A cabinet door needs a stop at 100°, because at about 112° it would strike the edge of its opening. This part links door and cabinet and sets that limit.

- Datum: the door's upright hinge axis, seen from above with the door shut.
- Cabinet pin: 260 mm to the left, 20 mm to the rear.
- Door pin: 180 mm to the left, 14 mm to the rear; it swings forward with the door.
- Both pins are shoulder screws, 6 mm across, with 4 mm between seat and head. The seats are level.
- The part must turn on both pins and leave the door free from 0 to 100°.
- Someone may pull the open door with 100 N at its lock, 614 mm from the hinge. At 100° the link's arm is 136 mm, so it takes 450 N.
- It rubs on the pins at every opening.
- To the left there is free room as far as 683 mm from the hinge.
- Yearly quantity: 60.

The two pins are 80 mm apart with the door shut and 342 mm apart at 100°. A plain link can't follow that, so the stay has an eye for the door's pin and a long slot that slides along the cabinet's pin. The end of the slot is the stop.

It is a flat laser-cut strip of 3 mm stainless 304. Sliding would wear paint off, and this steel needs none. On a 4 mm shoulder the 3 mm strip keeps 1 mm of play, so it turns freely with the screws tight.

The slot's far end lies 344.9 mm from the eye. Less the pin's 3 mm radius, this stops the door at 341.9 mm, which is 100°. The near end lies 13 mm beyond the pin when the door is shut, so it never holds the door open.

Eye and slot are 6.3 mm wide in a 16 mm strip. The two sides beside the slot carry 450 / (2 × 4.85 × 3) = 15 MPa. Shut, the tail reaches about 532 mm to the left of the hinge, well within the room.

CAD program (build123d, mm):

```python
"""Door stay. Stops the door 12 degrees before its face would meet the opening's edge.

Built about its eye, not the hinge axis; the slot runs along +x.
"""

from math import atan2, cos, degrees, hypot, radians, sin
from build123d import *

HEAVY = 3.0  # thickness of the strip
PIVOT_HOLE = 6.3
DOOR_SWING = 100
DOOR_STAY_EYE, DOOR_STAY_PIN = (-180, 14), (-260, 20)  # from the pivot: on the shut door, and in the cabinet
STAY_W = 16
STAY_PIN = 6


def polar(r, angle, centre=(0, 0)):
    return (centre[0] + r * cos(radians(angle)), centre[1] + r * sin(radians(angle)))


def swung(point, angle):
    """A point turned about the origin."""
    return polar(hypot(*point), degrees(atan2(point[1], point[0])) + angle)


DOOR_STAY_SHUT, DOOR_STAY_OPEN = [Vector(DOOR_STAY_PIN) - Vector(swung(DOOR_STAY_EYE, angle)) for angle in (0, DOOR_SWING)]
near = DOOR_STAY_SHUT.length - STAY_W
span = DOOR_STAY_OPEN.length

far = span + STAY_PIN / 2
with BuildPart() as stay:
    with BuildSketch():
        SlotCenterPoint((far / 2, 0), (0, 0), STAY_W)
        with Locations(((near + far) / 2, 0)):
            SlotOverall(far - near, PIVOT_HOLE, mode=Mode.SUBTRACT)
    extrude(amount=HEAVY)
    Hole(PIVOT_HOLE / 2)

result = stay.part
```
